Sensors and cables under a rotary stage need a lid that technicians can take off, and that never touches the bench on which the stage's base is bolted flat. From the stage's axis, the base has a recess 148 mm across and 2.5 mm deep, which runs on forwards as a strip 53 mm wide, ends 97.5 mm out and has corners of 5.2 mm radius; M2.5 threads lie in it at four places on a 100 mm circle, at 45 degrees, and at two places 92.5 mm forwards and 21 mm to either side. A tube of 30 mm diameter turns through the middle, dust should stay out, nothing loads the lid, and 300 are needed a year.

With no load, the depth of the recess decides the thickness. Sheet of 2 mm leaves 0.5 mm to the bench, so the base alone touches it. Screw heads must not stand out either, so the six holes are countersunk to 5.6 mm; the heads are 1.55 mm high and sink fully into the sheet.

The outline follows the recess with 0.3 mm all round: a disc of 147.4 mm with a tongue 52.4 mm wide over the cable way, and corners of 4.9 mm. One flat piece thus closes everything.

The hole in the middle is 31 mm, which leaves the turning tube 0.5 mm a side: no contact, and little way in for dust.

Laser cutting from 5052 sheet needs no tool at this number. The screw holes are drilled and countersunk in a jig, and the cover is tumbled and anodised black.

The part in FreeCAD (millimetres):

```python
"""Bottom cover."""

import math
import FreeCAD as App
import Part
from FreeCAD import Vector

CLEARANCE = {2: 2.2, 2.5: 3, 3: 3.4, 4: 4.5}
POCKET_R = 5.2  # corners left by a 10 mm cutter
COVER_D = 148
COVER_T = 2
COVER_PLAY = 0.3
COVER_HOLE = 31  # the hub's tube runs in it
TONGUE_W = 53
TONGUE_Y = -97.5
COVER_PCD = 100
TONGUE_SCREW = (21, -92.5)
SUNK_HEAD = {2.5: (5.6, 1.55, 1.5), 3: (6.72, 1.86, 2)}


def polar(radius, angle):
    return radius * math.cos(math.radians(angle)), radius * math.sin(math.radians(angle))


def circle_of(diameter, count, first=0):
    return [polar(diameter / 2, first + k * 360 / count) for k in range(count)]


def pair(pitch, y=0):
    return [(-pitch / 2, y), (pitch / 2, y)]


COVER_HOLES = circle_of(COVER_PCD, 4, 45) + pair(2 * TONGUE_SCREW[0], TONGUE_SCREW[1])


def cover_outline(play):
    radius = COVER_D / 2 - play
    x = TONGUE_W / 2 - play
    y = TONGUE_Y + play
    r = POCKET_R - play
    root_y = -math.sqrt(radius**2 - x**2)  # where the tongue leaves the disc
    dx, dy = polar(r, -45)

    root_right = Vector(x, root_y, 0)
    root_left = Vector(-x, root_y, 0)
    left = Vector(-x, y + r, 0)
    bottom_left = Vector(-x + r, y, 0)
    bottom_right = Vector(x - r, y, 0)
    right = Vector(x, y + r, 0)

    edges = [
        Part.Arc(root_right, Vector(0, radius, 0), root_left).toShape(),
        Part.LineSegment(root_left, left).toShape(),
        Part.Arc(left, Vector(-x + r - dx, y + r + dy, 0), bottom_left).toShape(),
        Part.LineSegment(bottom_left, bottom_right).toShape(),
        Part.Arc(bottom_right, Vector(x - r + dx, y + r + dy, 0), right).toShape(),
        Part.LineSegment(right, root_right).toShape(),
    ]
    return Part.Face(Part.Wire(edges))


cover = cover_outline(COVER_PLAY).extrude(Vector(0, 0, COVER_T))
cover = cover.cut(Part.makeCylinder(COVER_HOLE / 2, COVER_T + 2, Vector(0, 0, -1)))

head_r = SUNK_HEAD[2.5][0] / 2
for x, y in COVER_HOLES:
    cover = cover.cut(Part.makeCylinder(CLEARANCE[2.5] / 2, COVER_T + 2, Vector(x, y, -1)))
    # 90 degree countersink, open at the underside
    cover = cover.cut(Part.makeCone(head_r, 0, head_r, Vector(x, y, 0)))

result = cover
Part.show(result)
```
